A drone's forward radar has to hang on a round crossbar, 14 mm in diameter, that runs level between the front legs, and this part joins the two. Measured from the radar's middle, the bar's axis lies 13.8 mm higher and behind the part; a clamp grips the bar from behind with two M3 screws, 12 mm above and 12 mm below that axis, which end 3.4 mm past the bar's front. The radar is 86 × 52 mm, weighs 90 g and has a flat back and four M3 screws at x ±38, y ±20 that reach 3 mm beyond it. It must keep looking straight ahead through vibration and spray; 300 a year.

The radar has a flat back and the bar needs only a flat face to be clamped against, so a plain plate does the job. It is laser-cut from 6061-T6, drilled, tapped and anodised, with no bends.

The thickness comes from the screws. The clamp's screws enter from behind and end 3.4 mm in, so a 4 mm plate keeps their tips off the radar's back. The radar's own screws enter 3 mm from the front. Both get at least five turns of M3 thread, and no nuts are needed.

The plate is as wide as the radar, 86 mm, and begins level with its lower edge. At the top it reaches about 5 mm above the radar, to keep the upper clamp screw's axis 5 mm from the edge. Friction on the bar holds the angle, so the radar can be aimed before the two clamp screws are tightened.

The model, in build123d:

```python
"""Radar plate."""

from math import radians, sqrt, tan
from typing import NamedTuple
from build123d import *

ARM_Z = 386  # arm axes above the floor
BEAM_H = 64
BEAM_X, BEAM_Y = 161, 256  # middles of the side and cross beams
BEAM_BOTTOM = ARM_Z - BEAM_H / 2
PLATE_T = 3
LEG_LEAN, FRONT_RAKE = 23, 35  # the legs lean outward both ways, the front ones further forward
LEG_TOP = BEAM_BOTTOM - PLATE_T
TEE_BOLT = 24
BAR_X = 184.5  # the tees' bolts
RADAR_W, RADAR_H, RADAR_Z, RADAR_SCREW, RADAR_PLATE_T, RADAR_CLAMP = 86, 52, 222, (38, 20), 4, 12
COARSE = {3: 0.5, 4: 0.7, 5: 0.8, 6: 1}
X = Vector(1, 0, 0)
Z = Vector(0, 0, 1)


class Bore(NamedTuple):
    """A drilled hole: depth is that of its full diameter."""
    at: tuple
    along: tuple
    d: float
    depth: float
    tap: float = 0
    tap_depth: float = 0
    pitch: float = 0
    ream: bool = False
    lead_in: float = 0


def tapped(at, along, size, depth, pitch=0):
    pitch = pitch or COARSE[size]
    return Bore(tuple(at), tuple(along), round(size - pitch, 2), depth + 2 * pitch, size, depth, pitch)


def cut_holes(bores):
    tools = []
    for b in bores:
        r, big = b.d / 2, max(b.tap, b.d) / 2
        step = [(big, b.tap_depth), (r, b.tap_depth)] if b.tap else []
        mouth = [(big + b.lead_in, -1), (big + b.lead_in, 0), (big, b.lead_in)] if b.lead_in else [(big, -1)]
        section = Face(Wire.make_polygon([(x, 0, z) for x, z in [(0, -1), *mouth, *step, (r, b.depth), (0, b.depth + 0.6 * r)]]))
        tools.append(Plane(b.at, z_dir=b.along) * Solid.revolve(section, 360, Axis.Z))
    add(tools, mode=Mode.SUBTRACT)


def outline(points, r=0):
    """A polygon on XY; a third number rounds that corner, r rounds the others."""
    area = sum(a[0] * b[1] - b[0] * a[1] for a, b in zip(points, [*points[1:], points[0]]))
    face = Face(Wire.make_polygon([p[:2] for p in (points if area > 0 else points[::-1])]))
    for p in points:
        if radius := p[2] if len(p) > 2 else r:
            face = face.fillet_2d(radius, [face.vertices().sort_by_distance((p[0], p[1], 0))[0]])
    return face


def both_sides(half):
    return [*half, *[(-p[0], *p[1:]) for p in half[::-1]]]


def four(x, y):
    return [(sx * x, sy * y) for sx in (-1, 1) for sy in (-1, 1)]


def frame_at(origin, z, x=None):
    return Location(Plane(origin, x, z) if x is not None else Plane(origin, z_dir=z))


def leg_way(sx, sy):
    return Vector(sx * tan(radians(LEG_LEAN)), sy * tan(radians(LEG_LEAN if sy > 0 else FRONT_RAKE)), -1).normalized()


def on_leg(sx, sy, station):
    return Vector(sx * BEAM_X, sy * BEAM_Y, LEG_TOP) + leg_way(sx, sy) * station


def tee_frame(sx, sy):
    """On the leg, its ears toward the opposite leg."""
    way = leg_way(sx, sy)
    station = (BAR_X - BEAM_X + TEE_BOLT * sqrt(1 - way.X ** 2)) / abs(way.X)
    return frame_at(on_leg(sx, sy, station), way, -sx * X + way * sx * way.X)


def tee_bolt(sx, sy):
    return (tee_frame(sx, sy) * Pos(TEE_BOLT, 0, 0)).position


_, BAR_Y, BAR_Z = tee_bolt(1, -1)  # the front crossbar
RADAR_BAR = BAR_Z - RADAR_Z  # the crossbar, above the radar's middle


def radar_plate_holes():
    return [tapped((x, z, RADAR_PLATE_T), -Z, 3, RADAR_PLATE_T + 1) for x, z in four(*RADAR_SCREW)] + \
        [tapped((0, RADAR_BAR + dz, RADAR_PLATE_T), -Z, 3, RADAR_PLATE_T + 1) for dz in (-RADAR_CLAMP, RADAR_CLAMP)]


top = RADAR_BAR + RADAR_CLAMP + 5
with BuildPart() as plate:
    extrude(outline(both_sides([(RADAR_W / 2, -RADAR_H / 2), (RADAR_W / 2, top)]), 3), RADAR_PLATE_T)
    cut_holes(radar_plate_holes())

result = plate.part
```
